Two identical cross members carry the base of a bin stacker, one under each end of the air cylinder that drives its shuttle. That makes 48 a year. Take the machine's centre line and the member's own middle as datum.

On top lie two base channels, their flanges 184 to 245 mm out on each side, and a 38 mm wide rail bed on the centre line. One of the two members also carries a short post on each side, 245 to 283 mm out and 64 mm wide. An M12 levelling foot supports each end, 233 mm out; its stud stands 35 mm above the top face, through a 13.5 mm hole in the channel's flange.

The cylinder's foot takes two M6 screws, 46 and 78 mm to one side of the centre line and 17 mm behind the member's middle, at both ends of the cylinder. It pulls or pushes with up to 402 N, 32 mm above the top face. Allow 500 N on each levelling foot. The floor is oily.

Everything here is a flat seat or a thread, so a length of flat bar does the job: S235, 76.2 x 12.7 mm, sawn to 580 mm. Nothing needs folding, and the holes are drilled in a jig after welding.

The length covers the side posts, which end 283 mm out, with 7 mm to spare. The 12.7 mm thickness gives the M12 feet seven turns of thread, so no nut has to be welded on. The M6 screws bite straight into the bar too.

Load comes in at the channel's web, about 47 mm inside the foot. Where an M6 hole leaves a section modulus of 1,887 mm³, 500 N x 47 mm gives 12 MPa. The cylinder adds little: 402 N x 32 mm is 13 N m, shared by the two members.

The cylinder's screws lie 17 mm behind the middle at both ends, so one drilling pattern serves both places.

The model, in build123d:

```python
"""Cylinder bar."""

from build123d import *

INCH = 25.4
PL13 = 12.7
FOOT_Y = 233
CYLINDER_BAR_X = (-190, 302)
BAR_W = 3 * INCH
CYLINDER_BAR_Y = 290
RAM_Y = 62
RAM_REAR = 295
RAM_FOOT = 24
RAM_FOOT_Y = 16
ADD, CUT = Mode.ADD, Mode.SUBTRACT
X, Y, Z = Vector(1, 0, 0), Vector(0, 1, 0), Vector(0, 0, 1)
WAYS = {"x": X, "y": Y, "z": Z}


def across(axis, at):
    return Plane(WAYS[axis] * at, x_dir=Y if axis == "x" else X, z_dir=-Y if axis == "y" else WAYS[axis])


def about(half, middle=0):
    return (middle - half, middle + half)


def rect(us, vs, r=0):
    return [(us[0], vs[0], r), (us[1], vs[0], r), (us[1], vs[1], r), (us[0], vs[1], r)]


def grid(us, vs):
    return [(u, v) for u in us for v in vs]


def outline(plane, corners):
    """A sketch through corners (u, v) or (u, v, radius)."""
    with BuildSketch(plane) as sketch:
        Polygon(*[c[:2] for c in corners], align=None)
        for u, v, r in (c for c in corners if c[2:] and c[2]):
            fillet(sketch.vertices().sort_by_distance((u, v, 0))[0], r)
    return sketch.sketch


def prism(axis, span, corners, mode=ADD):
    extrude(outline(across(axis, min(span)), corners), abs(span[1] - span[0]), dir=WAYS[axis], mode=mode)


def block(xs, ys, zs, mode=ADD):
    prism("z", zs, rect(xs, ys), mode)


def rounds(axis, span, d, centres=((0, 0),), mode=ADD):
    with BuildSketch(across(axis, min(span))) as sketch:
        with Locations(*centres):
            Circle(d / 2)
    extrude(sketch.sketch, abs(span[1] - span[0]), dir=WAYS[axis], mode=mode)


def holes(axis, span, d, centres=((0, 0),)):
    rounds(axis, span, d, centres, CUT)


with BuildPart() as part:
    block(about(BAR_W / 2), about(CYLINDER_BAR_Y), (-PL13, 0))
    holes("z", (-PL13, 0), 12, grid([0], about(FOOT_Y)))
    holes("z", (-PL13, 0), 6, grid([RAM_REAR + RAM_FOOT - CYLINDER_BAR_X[1]], about(RAM_FOOT_Y, RAM_Y)))

result = part.part
```
